This line takes water at 420 MPa across a robot's elbow, with no sliding seal.

- Datum: elbow axis, forearm level, lower arm leaning 44° back.
- Inlet: a port whose line crosses the lower arm's centreline 435 mm from the axis. It points towards the elbow, leaning 14.4° farther back than that centreline, and its seat lies 4 mm along that line.
- Outlet: a port facing down, 108 mm behind the axis, with its seat 276 mm above it. It lies 71 mm farther out sideways than the inlet.
- Both ports take 6 mm tube: 60° seat, M14 gland whose collet grips the plain tube behind the thread, collar with left-hand M6 × 0.75 thread.
- From this position the forearm turns 170° up and 23° down, all day.
- Room round the axis: between side plates 114 mm apart and about 240 mm across; three spacers reach out to radius 80.
- Tube is sold in 6 m lengths.
- 150 a year.

The elbow turns through 193°, and the tube must take that by bending. Both ports point along tangents to a 108 mm circle, so the coil gets that radius. Five turns and the part-turn between the ports make 1,858°, or 3.5 m. With its straight ends the tube is 4.2 m long, so one length does.

The coil is wound with 73° less turn than it has in the datum position, which puts its free state near mid-travel. The forearm then moves at most 97° (1.69 rad) from it: 200,000 × 3 × 1.69 / 3,503 = 290 MPa. Wound free at the datum, it would reach 508 MPa. Unwinding opens the coil to about 244 mm, level with the side plates' rims.

The tube has a 2 mm bore. At 420 MPa the bore sees √3 × 420 × 9/8 = 818 MPa, so I specify cold-drawn, autofrettaged 316. Each end gets a 59° cone and the left-hand thread. The coil's bending, up to 6 N m, can reach the ports; there the glands' collets take it on the plain tube and keep it off the threads. Fatigue life still has to be tested.

The model, in build123d:

```python
"""Elbow coil, drawn as it sits in the datum position; free, it has 73 degrees less turn.

The origin is where the inlet's line crosses the lower arm's centreline. z runs along that line, which leans
58.4 degrees back from upright; the elbow axis is parallel to y, at x = 108 and z = 421, and -y points outward.
"""

import math
from collections import namedtuple
from functools import cache
from build123d import *

PEDESTAL_H = 450
TURRET_Z = 275  # turret's underside above the base's foot
SHOULDER_X, SHOULDER_Z = 150, 260  # axis 2, from axis 1 and the turret's underside
LOWER_LINK, LEAN = 870, 44  # the lower arm leans back
ROLL_Z, FOREARM = 110, 910  # axis 4 above axis 3; axis 3 to the wrist centre
JET_X = 455
BASE = Pos(0, 0, PEDESTAL_H)
TURRET = BASE * Pos(0, 0, TURRET_Z)
SHOULDER = TURRET * Pos(SHOULDER_X, 0, SHOULDER_Z)
ARM = SHOULDER * Rot(0, -LEAN, 0)  # z along the lower arm
MALE_CONE, FEMALE_CONE = 59, 60  # high-pressure joints seal metal on metal, at the male cone's tip


def cone_length(wide, narrow, angle): return (wide - narrow) / 2 / math.tan(math.radians(angle / 2))


def outline(points, plane=Plane.XY):
    """A sketch through corners (x, y), or (x, y, radius) where they are rounded."""
    with BuildSketch(plane) as sketch:
        with BuildLine():
            Polyline(*[p[:2] for p in points], close=True)
        make_face()
        for x, y, radius in (p for p in points if len(p) > 2):
            fillet(sketch.vertices().sort_by_distance((x, y, 0))[0], radius)
    return sketch.sketch


OUTRIGGER_Z = 266
CARRIER_Y = -356
TUBE_D, TUBE_WALL, TUBE_LIFT, TUBE_BEND = 6, 2, 16, 40
TUBE_TIP = 3.2
TUBE_CONE = cone_length(TUBE_D, TUBE_TIP, MALE_CONE)
PORT_FLOOR = 14
PORT_MOUTH = 5
PORT_DEPTH = PORT_FLOOR + cone_length(PORT_MOUTH, TUBE_TIP, FEMALE_CONE)
COIL_R, SHOULDER_TURNS, ELBOW_TURNS = 108, 6, 5  # radius of the shoulder and elbow coils, and their whole turns
SWING_EASY, SHOULDER_EASY, ELBOW_EASY = 50, 58, -73  # each coil is wound to be free of strain at this angle, so that both ends of the travel bend it alike
CROSSING = math.degrees(math.asin(2 * COIL_R / LOWER_LINK))  # the line between the two coils, against the lower arm
LINE_Y = CARRIER_Y - TUBE_LIFT
STRUT_Y = -469
STRUT_COUPLING = -282
OUTRIGGER_T = 8
DROP_Y = -427
OUTRIGGER_TOP = OUTRIGGER_Z + OUTRIGGER_T
RISER_Y = DROP_Y - TUBE_LIFT
TOP_LINE_Z = OUTRIGGER_TOP + TUBE_LIFT
FRONT_BLOCK_X = 215
TOP_LINE_Y = 50
JUNCTION = (44, 40, 28)
CORNER_NOSE = 14
CORNER_FACE = 30
BASE_COIL_R, BASE_COIL_Z, BASE_COIL_PITCH, BASE_COIL_TURNS, INLET_Y = 482, 112, 73, 3, 175
BASE_COIL_BAR, COUPLING_L = 660, 40  # degrees that the first length of tube makes; a coupling behind the pedestal joins the next
SPLINT = (36, 140, 10)
CHORD, CLAMPING = SPLINT[1] / 2 + 8, 15  # the straight on each side of a coupling in a coil, and between two bends
SWING_LEAD, SWING_LEAD_R, STRUT_LEAD = (-520, (95, -560, 380), (550, -360, 380)), 150, 650  # corners from the base coil's top turn, and the last one below the shoulder
ARM_COIL_X, ARM_COIL_PITCH, ARM_COIL_R, ARM_LEAD_R = -173, 68, TOP_LINE_Z - ROLL_Z, 100  # round the forearm, from its near side
ARM_COIL_TURNS, TOOL_LINE_TURNS = 1.5, 4.25  # before and after a coupling behind the wrist
TOOL_LINE_X = 214
VALVE_TOP = -155
VALVE_LOW = -193
VALVE_L = 72
VALVE_Z = (VALVE_TOP + VALVE_LOW) / 2
Run = namedtuple("Run", "start heading toward moves")  # moves: ("FEED", mm), ("TURN", degrees), ("BEND", degrees, radius, pitch, degrees more when free)
PORT_TIP, COUPLING_TIP = JUNCTION[1] / 2 - PORT_DEPTH, COUPLING_L / 2 - PORT_DEPTH  # a tube's end from the middle of a block, and of a coupling
CROSS_RUN = math.sqrt((LOWER_LINK / 2) ** 2 - COIL_R ** 2)


def bend(angle, radius=TUBE_BEND, rise=0, free=0):
    return "BEND", angle, radius, 360 * rise / angle, free


def centre_line(run):
    """The edges that a bender's moves give, with the end point, the heading and the side of the last bend."""
    at, heading, toward, edges = Vector(run.start), Vector(run.heading), Vector(run.toward), []
    for move, size, *arc in run.moves:
        if move == "FEED":
            edges.append(Edge.make_line(at, at + heading * size))
        elif move == "TURN":
            toward = toward.rotate(Axis((0, 0, 0), heading), size)
        else:
            (radius, pitch, _), normal = arc, heading.cross(toward)
            centre, count = at + toward * radius, math.ceil(size / 180)
            def point(angle): return centre - toward.rotate(Axis((0, 0, 0), normal), angle) * radius + normal * (pitch * angle / 360)
            def tangent(angle): return (heading.rotate(Axis((0, 0, 0), normal), angle) + normal * (pitch / (2 * math.pi * radius)) * (0 < angle < size)).normalized()
            if pitch:  # the pitch eases in and out over 4 degrees
                marks = [0, *(4 + (size - 8) * k / count for k in range(count + 1)), size]
                for a, b in zip(marks, marks[1:]):
                    n = math.ceil((b - a) / 15)
                    ends, ways = [point(a + (b - a) * i / n) for i in range(n + 1)], [tangent(angle) * (radius * math.radians(b - a) / n) for angle in (a, b)]
                    edges.append(Edge.make_spline(ends, ways, parameters=list(range(n + 1)), scale=False))
            else:
                edges.append(Edge.make_three_point_arc(point(0), point(size / 2), point(size)))
            heading, toward = (v.rotate(Axis((0, 0, 0), normal), size) for v in (heading, toward))
        at = edges[-1] @ 1
    return edges, at, heading, toward


def lead_angle(radius, run):
    """How far short of a place a coil ends, so that a straight and a tight bend turn into its chord there, a given run before it."""
    return math.degrees(math.atan2(CLAMPING, radius - TUBE_BEND) + math.asin(run / math.hypot(CLAMPING, radius - TUBE_BEND)))


def to_coupling(radius):
    return [("FEED", CLAMPING), bend(lead_angle(radius, CHORD)), ("FEED", CHORD - COUPLING_TIP)]


def coupled(run, radius, moves):
    """The run that goes on round a coil beyond the coupling at another's end."""
    _, end, heading, toward = centre_line(run)
    return Run(tuple(end + heading * 2 * COUPLING_TIP), tuple(heading), tuple(toward), to_coupling(radius)[::-1] + moves)


def via(points, toward, radius):
    """Moves along straight legs through points, with a bend at each corner."""
    legs, moves, toward, used = [Vector(b) - Vector(a) for a, b in zip(points, points[1:])], [], Vector(toward), 0
    for leg, onward in zip(legs, legs[1:]):
        angle, normal = leg.get_angle(onward), leg.cross(onward)
        back = radius * math.tan(math.radians(angle / 2))
        moves += [("FEED", leg.length - used - back), ("TURN", toward.get_signed_angle(normal.cross(leg), leg)), bend(angle, radius)]
        toward, used = normal.cross(onward), back
    return moves + [("FEED", legs[-1].length - used)]


def on_strut(along): return (ARM * Pos(COIL_R, STRUT_Y + TUBE_LIFT, along)).position


BASE_LEAD, ARM_LEAD, TOOL_LEAD = lead_angle(BASE_COIL_R, CHORD), lead_angle(ARM_COIL_R, CHORD), lead_angle(ARM_COIL_R, TUBE_BEND)
BASE_RISE, BASE_COIL_TOP, ARM_RISE = BASE_COIL_PITCH * BASE_COIL_BAR / 360, BASE_COIL_Z + BASE_COIL_PITCH * BASE_COIL_TURNS, ARM_COIL_PITCH * ARM_COIL_TURNS
BASE_EASY = round(SWING_EASY * BASE_COIL_BAR / (360 * BASE_COIL_TURNS))
TOOL_LINE_TOP = (ARM_COIL_R - TUBE_BEND) * math.cos(math.radians(TOOL_LEAD)) + CLAMPING * math.sin(math.radians(TOOL_LEAD))
RUNS = {"Base coil": Run((-BASE_COIL_R, INLET_Y, BASE_COIL_Z), (0, -1, 0), (1, 0, 0), [("FEED", INLET_Y), bend(BASE_COIL_BAR - BASE_LEAD, BASE_COIL_R, BASE_RISE, BASE_EASY), *to_coupling(BASE_COIL_R)])}
RUNS |= {  # in the order of the flow
    "Swing coil": coupled(RUNS["Base coil"], BASE_COIL_R, [
        bend(360 * BASE_COIL_TURNS - BASE_COIL_BAR - BASE_LEAD, BASE_COIL_R, BASE_COIL_TOP - BASE_COIL_Z - BASE_RISE, SWING_EASY - BASE_EASY),
        *via([(-BASE_COIL_R, 0, BASE_COIL_TOP), (-BASE_COIL_R, SWING_LEAD[0], BASE_COIL_TOP), *SWING_LEAD[1:], on_strut(-STRUT_LEAD), on_strut(STRUT_COUPLING - COUPLING_TIP)], (1, 0, 0), SWING_LEAD_R)]),
    "Shoulder coil": Run((COIL_R, STRUT_Y + TUBE_LIFT, STRUT_COUPLING + COUPLING_TIP), (0, 0, 1), (-1, 0, 0), [
        ("FEED", -STRUT_COUPLING - COUPLING_TIP), bend(360 * SHOULDER_TURNS + CROSSING, COIL_R, STRUT_Y + TUBE_LIFT - LINE_Y, -SHOULDER_EASY), ("FEED", CROSS_RUN - PORT_TIP)]),
    "Elbow coil": Run((0, 0, PORT_TIP), (0, 0, 1), (1, 0, 0), [
        ("FEED", CROSS_RUN - PORT_TIP), bend(360 * ELBOW_TURNS + CROSSING + LEAN, COIL_R, RISER_Y - LINE_Y, ELBOW_EASY), ("FEED", OUTRIGGER_TOP - CORNER_NOSE + PORT_DEPTH)]),
    "Top line": Run((-COIL_R, RISER_Y + CORNER_FACE - PORT_DEPTH, TOP_LINE_Z), (0, 1, 0), (1, 0, 0), [
        ("FEED", TOP_LINE_Y - RISER_Y - CORNER_FACE + PORT_DEPTH - 150), bend(90, 150), ("FEED", FRONT_BLOCK_X - PORT_TIP + COIL_R - 150)]),
    "Forearm coil": Run((FRONT_BLOCK_X + PORT_TIP, TOP_LINE_Y, TOP_LINE_Z), (1, 0, 0), (0, -1, 0), [
        ("FEED", FOREARM + ARM_COIL_X - FRONT_BLOCK_X - PORT_TIP - ARM_LEAD_R), bend(90, ARM_LEAD_R), ("FEED", TOP_LINE_Y + ARM_COIL_R - ARM_LEAD_R - TUBE_BEND), ("TURN", 90), bend(90),
        ("FEED", ARM_COIL_R - TUBE_BEND), bend(360 * ARM_COIL_TURNS - ARM_LEAD, ARM_COIL_R, ARM_RISE), *to_coupling(ARM_COIL_R)]),
}
RUNS["Tool line"] = coupled(RUNS["Forearm coil"], ARM_COIL_R, [
    bend(360 * TOOL_LINE_TURNS - ARM_LEAD - TOOL_LEAD, ARM_COIL_R, TOOL_LINE_X - ARM_COIL_X - ARM_RISE), ("FEED", CLAMPING), bend(90 + TOOL_LEAD),
    ("FEED", TOOL_LINE_TOP - VALVE_Z - TUBE_BEND), ("TURN", 90), bend(90), ("FEED", JET_X - VALVE_L / 2 + PORT_DEPTH - TOOL_LINE_X - TUBE_BEND)])


@cache
def tips(name):
    """A plane on each end of a tube, facing into it."""
    run = RUNS[name]
    _, end, heading, toward = centre_line(run)
    return Plane(run.start, run.toward, run.heading), Plane(end, toward, -heading)


name = "Elbow coil"

with BuildPart() as tube:
    with BuildSketch(tips(name)[0]):
        Circle(TUBE_D / 2)
        Circle(TUBE_D / 2 - TUBE_WALL, mode=Mode.SUBTRACT)
    sweep(path=Wire(centre_line(RUNS[name])[0]), clean=False)
    beyond = (TUBE_D - TUBE_TIP) / 8
    waste = [(TUBE_TIP / 2 - beyond, -TUBE_CONE / 4), (TUBE_D, -TUBE_CONE / 4), (TUBE_D / 2 + beyond, 5 * TUBE_CONE / 4)]
    for tip in tips(name):
        revolve(outline(waste, Plane(tip.origin, tip.x_dir, -tip.y_dir)), Axis(tip.origin, tip.z_dir), clean=False, mode=Mode.SUBTRACT)

result = tube.part
```
